Front half of the housing round a busbar transformer's coil; 50,000 a year. Datum: window axis at the seam, y up, z forward; mm.

- Window at the seam: slots 62 x 21 and 11.5 x 51, circle 46, step 52 x 2 under the wide slot.
- Rear half: outline 101 x 111, R5; rim rebate 1.1 wide, 1.4 deep; window neck 1.1 thick, free outside for 9.2.
- Coil: 0.4 kg, bore 72, outside 95.4, front at z 16.2, then a pad squeezed to 2.8.
- Screws 3.5 x 16, heads 6.6, at (±42.5, ±46.5); 10 must enter the rear half.
- Terminal block 60.5 x 31.5 through the roof, where a wedge at each end widens it to 62.1 at the seam; brim 65.1 x 36.1 x 1.7, underside at y 51.5.
- Foot slots 12 x 3, 12 deep, at (±25.5, -51.7).
- Label 41.5 x 11 at (0, 42.7).

Bar at 660 V: 10 creepage to the coil. Shock 10 g. Flame class V-0.

Creepage settles the seam. A 9 mm sleeve slides over the rear neck with 0.2 mm of play, so the path from bar to coil is 1.1 + 9.0 + 1.2 = 11.3 mm. A 1.2 mm lip enters the rim rebate after the sleeve has found its place.

The half is moulded in PC-ABS V0 and drawn along the window's axis. The window widens by 1° from the seam, so its stated size is its smallest. Outer walls are 2 mm; the tunnel wall is 2.7 mm.

Screw wells 15 mm deep leave 6 mm under each head, which puts 10 mm of a 16 mm screw into the rear half. Two ribs guide the coil's bore.

Rails stand 0.2 mm below the block's brim. Tapered crush ribs on them wedge the brim against the roof as the case closes. The roof's opening runs out to the seam and needs no side core. The label sits in a 0.4 mm recess.

CAD program (FreeCAD, mm):

```python
"""Front case."""

import FreeCAD as App
import Part
from FreeCAD import Vector
from math import copysign, radians, tan

WIDTH, HEIGHT, DEPTH = 101, 111, 42
CORNER_R, EDGE_R, DRAFT = 5, 1.2, 1
WALL, INSIDE_R, RIB, RIB_DRAFT = 2, 0.6, 1.2, 0.5
LIP = 0.9
LIP_HIGH = 1.2
LEAD_IN = 10
SEAM_PLAY = 0.2
TUNNEL_WALL, NECK_T, SLEEVE_L = 2.7, 1.1, 9
HALF, AXIS_Z = DEPTH / 2, HEIGHT / 2
SLOPE = tan(radians(DRAFT))
BAR_SLOT, BAR_STEP, BAR_NOTCH, CABLE_D = (62, 21), (52, 2), (11.5, 51), 46
DIMPLE, DIMPLE_FROM_SEAM = (3.2, 2), 7
DIMPLE_DEEP = 0.15  # a smooth dish that ramps at 11 degrees along the draw, so that it strips off the mould
WELL_D, WELL_PITCH = 8, (85, 93)
WELL_WALL = 1
WELL_DRAFT = 2
FRONT_WELL = 15
BOSS_D = 7
CLEAR_D = 4.2
FOOT_SLOT, FOOT_PITCH, FOOT_Z = (12, 3), 51, 3.8
FOOT_DEEP, FOOT_WALL = 12, 1.4
LABEL = (41.5, 11)
LABEL_R = 1
LABEL_Z = 98.2
LABEL_MARGIN = 0.3
PANEL, PANEL_Z, RECESS = (18.5, 9.5), 13.3, 0.4
TERMINAL_PANEL, TERMINAL_PANEL_PITCH, TERMINAL_PANEL_Z = (6, 6), 59, 95.3
CENTRING, CENTRING_HIGH = (1.4, 71), 11.5  # ribs that guide the coil onto its pad
BLOCK = (60.5, 31.5)
BLOCK_HIGH = 4.5
BLOCK_R = 1
BRIM = 2.3
BRIM_Z = -8.5
BLOCK_PLAY = 0.25
NOTCH_DRAFT = 2.5  # the ends of the roof's opening lean so that the mould can shut there
RAIL_W, RAIL_T, RAIL_HIGH, RAIL_GAP = 5, 1.4, 14, 0.2
CRUSH, CRUSH_D, CRUSH_L, CRUSH_TAPER = 0.12, 1.2, 7, 2
DECK_Z = HEIGHT + BLOCK_HIGH
WELLS = [(i * WELL_PITCH[0] / 2, j * WELL_PITCH[1] / 2) for i in (-1, 1) for j in (-1, 1)]
FEET = [(i * FOOT_PITCH / 2, FOOT_Z - AXIS_Z) for i in (-1, 1)]


def plan(size, grow=0, radius=0, at=((0, 0),)):
    """Rectangles of that size and corner radius, grown all round, each as (x, y, width, height, radius)."""
    corner = radius + grow if radius else 0
    return [(x, y, size[0] + 2 * grow, size[1] + 2 * grow, corner) for x, y in at]


def discs(d, at=((0, 0),)):
    """Circles, as squares that are rounded all the way."""
    return [(x, y, d, d, d / 2) for x, y in at]


def outline(x, y, w, h, r, z):
    """The wire of a rectangle with corner radius r at height z."""
    if not r:
        corners = [(-1, -1), (1, -1), (1, 1), (-1, 1), (-1, -1)]
        return Part.makePolygon([Vector(x + i * w / 2, y + j * h / 2, z) for i, j in corners])
    arcs = [
        Part.makeCircle(r, Vector(x + i * (w / 2 - r), y + j * (h / 2 - r), z), Vector(0, 0, 1), start, start + 90)
        for i, j, start in ((1, 1, 0), (-1, 1, 90), (-1, -1, 180), (1, -1, 270))
    ]
    edges = []
    for arc, following in zip(arcs, arcs[1:] + arcs[:1]):
        edges += [arc, Part.makeLine(arc.Vertexes[-1].Point, following.Vertexes[0].Point)]
    return Part.Wire(edges)


def drafted(shapes, z0, z1, angle=DRAFT):
    """The shapes extruded from z0 to z1; they narrow by the angle on their way, or widen if that is negative."""
    narrow = abs(z1 - z0) * tan(radians(angle))
    prisms = []
    for x, y, w, h, r in shapes:
        if w == h == 2 * r:
            prisms.append(Part.makeCone(r, r - narrow, abs(z1 - z0), Vector(x, y, z0), Vector(0, 0, z1 - z0)))
        else:
            start = outline(x, y, w, h, r, z0)
            end = outline(x, y, w - 2 * narrow, h - 2 * narrow, r - narrow if r else 0, z1)
            prisms.append(Part.makeLoft([start, end], True, True))
    if len(prisms) == 1:
        return prisms[0]
    return prisms[0].multiFuse(prisms[1:]).removeSplitter()


def window(grow, radius=0):
    """The window's outline, grown all round."""
    step = (BAR_STEP[0], BAR_SLOT[1] / 2 + BAR_STEP[1])
    shapes = discs(CABLE_D + 2 * grow)
    for (w, h), y in ((BAR_SLOT, 0), (BAR_NOTCH, 0), (step, -step[1] / 2)):
        shapes += plan((w + 2 * grow, h + 2 * grow), 0, radius, [(0, y)])
    return shapes


def inside(grow=0):
    """The inside of the outer wall at the seam, grown into that wall."""
    return plan((WIDTH, HEIGHT), grow - WALL, CORNER_R)


def tunnel(wall):
    """The outside of a wall of that thickness round the window."""
    return window(wall, wall)


def fillet_bottom(shape, z, radius):
    """Rounds the edges that lie at height z."""
    return shape.makeFillet(radius, [e for e in shape.Edges if abs(e.CenterOfMass.z - z) < 0.01])


def dimples():
    """Oval dishes in the end walls of the window."""
    along, across = ((size ** 2 / 4 + DIMPLE_DEEP ** 2) / (2 * DIMPLE_DEEP) for size in DIMPLE)
    dishes = []
    for turn, span in ((0, BAR_SLOT[0]), (90, BAR_NOTCH[1]), (180, BAR_SLOT[0]), (270, BAR_NOTCH[1])):
        centre = Vector(span / 2 + DIMPLE_FROM_SEAM * SLOPE + DIMPLE_DEEP - along, 0, HALF - DIMPLE_FROM_SEAM)
        dish = Part.makeTorus(along - across, across, centre, Vector(0, -1, 0), -180, 180)
        dishes.append(dish.rotated(Vector(0, 0, 0), Vector(0, 0, 1), turn))
    return Part.makeCompound(dishes)


def roof_notch():
    """The opening in the roof through which the terminal block stands."""
    wide, deep = (size + 2 * BLOCK_PLAY for size in BLOCK)
    low, high = HALF - deep / 2, HALF + deep / 2
    lean = deep * tan(radians(NOTCH_DRAFT))
    y = AXIS_Z + WALL
    corners = [
        Vector(-wide / 2, y, low),
        Vector(wide / 2, y, low),
        Vector(wide / 2 + lean, y, high),
        Vector(-wide / 2 - lean, y, high),
    ]
    face = Part.Face(Part.makePolygon(corners + corners[:1]))
    notch = face.extrude(Vector(0, -(2 * WALL + HALF * SLOPE), 0))
    edges = [e for e in notch.Edges if abs(e.CenterOfMass.z - low) < 0.01 and e.Length < wide / 2]
    return notch.makeFillet(BLOCK_R, edges)


# The face lies on z = 0, the seam at z = HALF, and y is up
brim_y = DECK_Z + BRIM_Z - AXIS_Z
rail_x, rail_y = BLOCK[0] / 2 + BRIM + BLOCK_PLAY, brim_y - RAIL_GAP

case = fillet_bottom(drafted(plan((WIDTH, HEIGHT), 0, CORNER_R), HALF, 0), 0, EDGE_R)
# The lip, with its lead-in; the room runs on through it
case = case.fuse(drafted(inside(LIP), HALF, HALF + LIP_HIGH, LEAD_IN))
room = drafted(inside(LIP_HIGH * SLOPE), HALF + LIP_HIGH, WALL)
room = fillet_bottom(room, WALL, INSIDE_R)
room = room.cut(drafted(tunnel(TUNNEL_WALL), HALF, WALL, -DRAFT))
case = case.cut(room).removeSplitter()

# Screw wells, each tied to roof or floor by a rib, and the bosses that stand on them
well_ribs = [(x, y + copysign(WELL_D / 2 + RIB, y)) for x, y in WELLS]
case = case.fuse(drafted(discs(WELL_D + 2 * WELL_WALL, WELLS), 0, FRONT_WELL + WALL, WELL_DRAFT))
case = case.fuse(drafted(plan((RIB, WELL_D / 2), at=well_ribs), WALL, FRONT_WELL, RIB_DRAFT))
case = case.fuse(drafted(discs(BOSS_D, WELLS), HALF, FRONT_WELL + WALL, -DRAFT)).removeSplitter()

# Pockets round the foot slots, and two ribs that centre the coil
case = case.fuse(drafted(plan(FOOT_SLOT, FOOT_WALL, at=FEET), WALL, FOOT_DEEP + FOOT_WALL))
case = case.fuse(drafted(plan(CENTRING), WALL, CENTRING_HIGH, RIB_DRAFT)).removeSplitter()

# Rails under the brim of the terminal block; as the case is screwed shut, their crush ribs wedge it against the roof
rail_low, rail_top = rail_y - RAIL_T, AXIS_Z - WALL / 2
rails = []
for i in (-1, 1):
    rails += plan((RAIL_W + RAIL_T, RAIL_T), at=[(i * (rail_x + (RAIL_T - RAIL_W) / 2), rail_y - RAIL_T / 2)])
    rails += plan((RAIL_T, rail_top - rail_low), at=[(i * (rail_x + RAIL_T / 2), (rail_low + rail_top) / 2)])
case = case.fuse(drafted(rails, WALL, RAIL_HIGH, RIB_DRAFT))
crush_ribs = [(i * (rail_x - RAIL_W + CRUSH_D), brim_y + CRUSH - CRUSH_D / 2) for i in (-1, 1)]
case = case.fuse(drafted(discs(CRUSH_D, crush_ribs), WALL, WALL + CRUSH_L, CRUSH_TAPER)).removeSplitter()

# Window, wells, foot slots and dimples
case = case.cut(drafted(window(0), HALF, 0, -DRAFT))
case = case.cut(drafted(discs(WELL_D, WELLS), 0, FRONT_WELL, WELL_DRAFT))
case = case.cut(drafted(plan(FOOT_SLOT, at=FEET), 0, FOOT_DEEP))
case = case.cut(dimples())

# The sleeve, which enters first and pilots the halves
sleeve = drafted(tunnel(TUNNEL_WALL), HALF, HALF + SLEEVE_L, RIB_DRAFT)
sleeve = sleeve.cut(drafted(tunnel(NECK_T + SEAM_PLAY), HALF, HALF + SLEEVE_L, -DRAFT))
case = case.fuse(sleeve).removeSplitter()
case = case.cut(roof_notch())
case = case.cut(drafted(discs(CLEAR_D, WELLS), HALF, FRONT_WELL))

# Sunken panels for the polarity mark, for the label and for the marks of the two terminals
terminals = [(i * TERMINAL_PANEL_PITCH / 2, TERMINAL_PANEL_Z - AXIS_Z) for i in (-1, 1)]
panels = plan(PANEL, at=[(0, PANEL_Z - AXIS_Z)])
panels += plan(LABEL, LABEL_MARGIN, LABEL_R, [(0, LABEL_Z - AXIS_Z)])
panels += plan(TERMINAL_PANEL, at=terminals)
for panel in panels:
    case = case.cut(Part.Face(outline(*panel, 0)).extrude(Vector(0, 0, RECESS)))

result = case.removeSplitter()
Part.show(result)
```
